Two of these close the front ends of a clean-room robot's sliders, 1,000 a year in all. The slider's end face is 88 mm wide and 50 mm high. Measured from the middle of its lower edge, it has M3 threads 9 mm deep at 33 mm to each side and 10 mm up, and at 38 mm to each side and 30 mm up. A T-slot runs along each side of the slider and is open at this end: it reaches 5 mm in from the side, between 6.85 and 14.15 mm up, and the cover must shut it off from the inside. Suction holds the inside 0.05 bar below the room. The cover comes off whenever the guides are greased, gets knocked in handling, and must wipe clean, with no screw head standing proud.

Suction presses the cover on with only 5,000 Pa × 0.0044 m² = 22 N, so knocks and repeated removal decide the design. ABS is tough enough, and 1,000 pieces a year carry a small mould.

The cover is a shell with 2.5 mm walls that matches the 88 × 50 mm end. Its face is domed by 2.5 mm and its edges are rounded, so a cloth runs over it. The overall depth is 9.4 mm.

Four bosses take the screws. Their heads seat 4 mm from the slider, which puts 8 mm of an M3 × 12 in the thread and the head below the domed face. Ribs tie each boss to the side wall. Walls lean 1.5° and the screw holes widen outward, so the piece leaves a plain two-part mould without slides.

The T-slots reach 2.5 mm further in than the cover's side walls. With the walls and the bosses' ribs alone, 14 mm² of each slot would open into the cover, and at 0.05 bar the two would let in some 90 litres of room air a minute. So a rib 1.6 mm thick frames each slot's end and stands on the slider like the bosses: from the side wall inward and back to it, with its inner faces 6 and 15 mm up and 38.5 mm from the middle. It lands at least 0.5 mm outside the slot, more than the 0.2 mm that the cover can shift on its screws.

The model, in CadQuery:

```python
"""Front cover."""

import math
import cadquery as cq

SIDES = (-1, 1)
HALF, HEIGHT = 44, 50
END_SCREWS = [(side * y, z) for side in SIDES for y, z in ((33, 10), (38, 30))]
SHELL, DRAFT = 2.5, 1.5
FRONT_COVER_T = 7
FRONT_COVER_DOME = 2.5


def about(middle, size):
    return (middle - size / 2, middle + size / 2)


def block(x, y, height, taper):
    """A drafted block on z = 0 over the spans x and y; it widens upwards with a negative taper."""
    width, length = abs(x[1] - x[0]), abs(y[1] - y[0])
    growth = -2 * height * math.tan(math.radians(taper))
    return (
        cq.Workplane("XY", origin=(sum(x) / 2, sum(y) / 2, 0))
        .rect(width, length)
        .workplane(offset=height)
        .rect(width + growth, length + growth)
        .loft(ruled=True)
    )


def turned(profile):
    """A body of revolution about z through (diameter, z)."""
    return (
        cq.Workplane("XZ")
        .polyline([(d / 2, z) for d, z in profile])
        .close()
        .revolve(360, (0, 0, 0), (0, 1, 0))
    )


def dome_radius(dome):
    return (HALF ** 2 + dome ** 2) / (2 * dome)


def end_cover_body(depth, corner, edge, dome, wall=0):
    """Lies on z = 0 as on the end of the base: x across, y up the slider. With wall: the room inside."""
    outline = (
        cq.Sketch()
        .rect(2 * (HALF - wall), HEIGHT - 2 * wall)
        .vertices()
        .fillet(max(corner - wall, 1))
    )
    r = dome_radius(dome)
    rod = (
        cq.Workplane("XZ", origin=(0, HEIGHT + 1, depth + dome - r - 0.1))
        .circle(r - wall)
        .extrude(HEIGHT + 2)
    )
    return (
        cq.Workplane("XY", origin=(0, HEIGHT / 2, 0))
        .placeSketch(outline)
        .extrude(depth + dome - wall, taper=DRAFT)
        .intersect(rod)
        .faces(">Z")
        .edges()
        .fillet(max(edge - wall, 0.8))
    )


END_SCREW_SEAT = 4
SLOT_FRAME_X, SLOT_FRAME_Y, SLOT_FRAME_T = 38.5, (6, 15), 1.6  # inner faces, from the middle and up, and thickness


def slot_frame(side):
    """It stands on the slider round the end of its T-slot and shuts this off from the inside."""
    (low, high), t = SLOT_FRAME_Y, SLOT_FRAME_T
    frame = block((side * (SLOT_FRAME_X - t), side * HALF), (low - t, high + t), 12, -1)
    slot = (
        cq.Workplane("XY", origin=(side * (SLOT_FRAME_X + HALF + 2) / 2, (low + high) / 2, 0))
        .rect(HALF + 2 - SLOT_FRAME_X, high - low)
        .extrude(12, taper=1)
    )
    return frame.cut(slot)


def end_cover_room(shape):
    room = end_cover_body(wall=SHELL, **shape)
    for x, y in END_SCREWS:
        side = math.copysign(1, x)
        room = room.cut(cq.Workplane(obj=cq.Solid.makeCone(4.4, 4.8, 12, pnt=cq.Vector(x, y, 0))))
        room = room.cut(block((x, side * HALF), about(y, 1.6 if abs(x) < 35 else 8), 12, -1))
    for side in SIDES:
        room = room.cut(slot_frame(side))
    return room


FRONT_COVER = dict(depth=FRONT_COVER_T, corner=3, edge=1.5, dome=FRONT_COVER_DOME)

cover = end_cover_body(**FRONT_COVER).cut(end_cover_room(FRONT_COVER))
screw = turned([(0, 0), (3.4, 0), (3.6, END_SCREW_SEAT), (6.2, END_SCREW_SEAT), (6.6, 12), (0, 12)])
for x, y in END_SCREWS:
    cover = cover.cut(screw.translate((x, y, 0)))

result = cover
```
